Each scrubbing roller of a pool robot is a plastic tube with a foam sleeve. This cap joins the tube's end to the sprocket that turns it.

Datum: the tube's end face, on its axis.
- Tube: 60 mm bore, with four inner ribs at 90°, each 3 mm wide and standing 2.5 mm in from the bore.
- Foam: 94 mm outside, ending flush with the tube. It must not creep off.
- Sprocket: a hexagon stub, 16 mm across flats at its inner end and 16.4 mm at its outer end, reaches from 3 mm outside the datum to 13 mm inside. Its 20 mm neck starts at the 3 mm mark.
- Shaft: 8 mm, along the axis right through stub and tube.
- The pool floor is 46.7 mm from the axis. Stay clear of it.

The drive can put 10 N m through the joint when it stalls. The tube has to fill with water quickly as the robot sinks, and empty again. Chlorinated water. With four to a robot we need 80,000 a year.

Torque comes in by a hexagon and leaves by four ribs, so the cap is a hub and a slotted ring on one flange. PP suits it: pool water doesn't swell it, and it gives a little in a press fit.

The ring goes 16 mm into the tube. Its slots take the ribs: at 10 N m each rib carries about 87 N. The slots widen with draft from 3.2 mm at the flange to 3.6 mm at their mouths, so the ribs bear next to the flange first. If only 4 of the 16 mm bear, 87 N on 2.2 × 4 mm is 10 MPa, a third of PP's yield strength of about 30 MPa. The press fit only holds the cap during assembly.

The hub's socket is 15.96 mm across flats at its inner end and opens outward with draft, so the stub tightens as it goes home. About 2 mm of wall stands outside the hexagon's corners.

The flange is 3 mm thick, which fills the space before the sprocket's neck. At 89 mm across it covers most of the foam's end and stays 2.2 mm off the floor. Eight 12 mm holes let the water through.

The model, in CadQuery:

```python
"""End cap, built about the roller's axis with z pointing outward. The origin is the roller's middle; the datum, the tube's end face, is at z = 156."""

import math
import cadquery as cq

DRAFT = 0.7  # degrees, on bosses, ribs and bores
FOAM_X = 156
TUBE_D, TUBE_WALL, TUBE_KEY = 64, 2, 3
CAP_D, CAP_T, CAP_SPIGOT, STUB_AF, STUB_L = 89, 3, 16, 16, 16
FLOOD_R, FLOOD_D, FLOOD_HOLES = 21, 12, 8  # through each end cap: the tube fills as the robot sinks


def tan(degrees):
    return math.tan(math.radians(degrees))


x, r = FOAM_X, TUBE_D / 2 - TUBE_WALL
cap = (
    cq.Workplane("XZ")
    .polyline([
        (0, x - 13), (11.2, x - 13), (11.4, x), (r - 2.4, x), (r - 2.2, x - CAP_SPIGOT), (r - 0.7, x - CAP_SPIGOT), (r - 0.12, x - CAP_SPIGOT + 1), (r + 0.045, x),
        (CAP_D / 2, x), (CAP_D / 2 - 0.2, x + CAP_T), (0, x + CAP_T),
    ])
    .close()
    .revolve(360, (0, 0, 0), (0, 1, 0))
)

flood_holes = (
    cq.Workplane("XY", origin=(0, 0, x - 1))
    .polarArray(FLOOD_R, 180 / FLOOD_HOLES, 360, FLOOD_HOLES)
    .circle(FLOOD_D / 2)
    .extrude(CAP_T + 2)
)
cap = cap.cut(flood_holes)

flats = STUB_AF - 0.04
hexagon = (
    cq.Workplane("XY", origin=(0, 0, x + CAP_T))
    .polygon(6, (flats + 2 * STUB_L * tan(DRAFT)) / math.cos(math.pi / 6))
    .workplane(offset=-STUB_L)
    .polygon(6, flats / math.cos(math.pi / 6))
    .loft(ruled=True)
)
cap = cap.cut(hexagon)

# slots for the tube's ribs
grow = (CAP_SPIGOT + 1) * tan(DRAFT)
slots = (
    cq.Workplane("XY", origin=(0, 0, x - CAP_SPIGOT - 1))
    .polarArray(r - 1.5, 0, 360, 4)
    .rect(5 + 2 * grow, TUBE_KEY + 0.2 + 2 * grow)
    .extrude(CAP_SPIGOT + 1, taper=DRAFT)
)
cap = cap.cut(slots)

result = cap
```
